- Body of a water sampler that goes to 11,000 m open at both ends and comes up shut. It must hold at least 25 L.
- Turned end pieces are glued into both ends, and saddles and bands hold it from outside; all are cut to suit the tube.
- Room: 950 mm of height. The next sampler's axis is 284 mm away, and a frame corner lies 110.9 mm from this one's.
- A tap with an M8 thread and its own O-ring screws into the rear, 180 mm below mid-height. It needs a flat seat 18 mm across.
- Loads: a spring and cords press the ends together with 850 N, 88 mm off the axis; inside pressure stays below 0.2 bar.
- The wall may not taint the sample.
- 10 a year.

Bought pipe is the natural start, and the room picks the size. Six-inch pipe, with a bore of about 154 mm, would need over 1.3 m for 25 L. Eight-inch schedule 40 pipe is 219.1 mm outside, which clears the frame corner by 1.3 mm, and at 920 mm long it holds about 29 L.

PVC suits the sample and takes adhesive for the end pieces. The loads are slight: the ends' push gives 850 / 5,750 + 850 x 88 / 291,000 = 0.4 MPa, and 0.2 bar gives a hoop stress of 0.2 MPa. The 8.7 mm wall is useful for the tap instead. An 18 mm spot face, 1 mm deep, makes a full flat on the round pipe and leaves 7.7 mm for the M8 thread.

So the work is two saw cuts, one spot face and one tapped hole.

The part in CadQuery (millimetres):

```python
"""Bottle tube."""

import cadquery as cq

BOTTLE_D = 219.1
BOTTLE_WALL = 8.7
BOTTLE_L = 920
BOTTLE_Z = 805
VALVE_D, VALVE_SPOT, VALVE_THREAD, TAP_Z = 8, 18, 12, 625
SPOT_DEPTH = 1

tube = (
    cq.Workplane("XY", origin=(0, 0, -BOTTLE_L / 2))
    .circle(BOTTLE_D / 2)
    .circle(BOTTLE_D / 2 - BOTTLE_WALL)
    .extrude(BOTTLE_L)
)

# The valve's seat and its thread, drawn at the major diameter through the near wall
seat = cq.Workplane("XZ", origin=(0, SPOT_DEPTH - BOTTLE_D / 2, TAP_Z - BOTTLE_Z))
spot = seat.circle(VALVE_SPOT / 2).extrude(2 * SPOT_DEPTH)
thread = seat.circle(VALVE_D / 2).extrude(VALVE_THREAD, both=True)

result = tube.cut(spot).cut(thread)
```
